- Covers the front of a moving carriage, so that fingers and cloths stay away from the guide blocks under it.
- Datum: middle of the carriage's front bar, on its slot line; x along the bar, z up. The bar is 605 mm long and 45 mm high.
- Under the bar are a plate (z -22.5 to -32.5 mm) and guide blocks (down to z -58 mm).
- The fixed beam's top is at z -62.5 mm. The skirt moves along it at 83 mm/s and must never touch it.
- A chain bracket, 90 mm wide, is clamped to the bar through the skirt by M8 bolts at x 40 and 85 mm, z 0.
- The bar's slot takes M5 nuts anywhere along z 0.
- Dry room; five wanted a year.

This is a cover with one structural duty: it is squeezed between the chain bracket and the bar. A flat 2 mm sheet of 5052 does both, and leaves the bracket's bolts a solid metal joint.

It is as long as the bar, 605 mm, and 81 mm high, from the bar's top edge at z 22.5 to z -58.5 mm. That hides the plate and the whole of each guide block, and leaves 4 mm above the fixed beam: too little for a fingertip, but enough that a bent lower edge doesn't rub at once. At 72 mm high it would leave 13 mm, which a finger fits through, and the lowest 8.5 mm of each moving block would lie bare there.

Two 5.5 mm holes at x ±190 mm hold it to the slot. Two 9 mm holes at x 40 and 85 mm let the bracket's bolts through. Everything is laser-cut in one pass, and the edges are broken afterwards because hands reach past them.

The model, in CadQuery:

```python
"""Skirt.

Drawn flat: x runs along the bar, y is the brief's z (up), and z points out from the bar's front face, which lies at z = 0.
"""

import cadquery as cq

G = 45
WIDE = 90
HALF = G / 2
CLEAR = {3: 3.4, 4: 4.5, 5: 5.5, 6: 6.6, 8: 9}  # ISO 273
SHEET = 2
SOURCE_X, CAR_L = 987.5, 605
SKIRT_H, SKIRT_SCREWS = 81, 190  # it covers the guide blocks, and clears the beam by 4
STUB_X = 1005

STUB_BOLTS_X = (STUB_X + HALF, STUB_X + WIDE - HALF)

result = (
    cq.Workplane("XY")
    .moveTo(0, HALF - SKIRT_H / 2)
    .rect(CAR_L, SKIRT_H)
    .extrude(SHEET)
    .edges("|Z")
    .fillet(2)
    .faces(">Z")
    .workplane(origin=(0, 0, 0))
    .pushPoints([(-SKIRT_SCREWS, 0), (SKIRT_SCREWS, 0)])
    .hole(CLEAR[5])
    .pushPoints([(x - SOURCE_X, 0) for x in STUB_BOLTS_X])
    .hole(CLEAR[8])
)
```
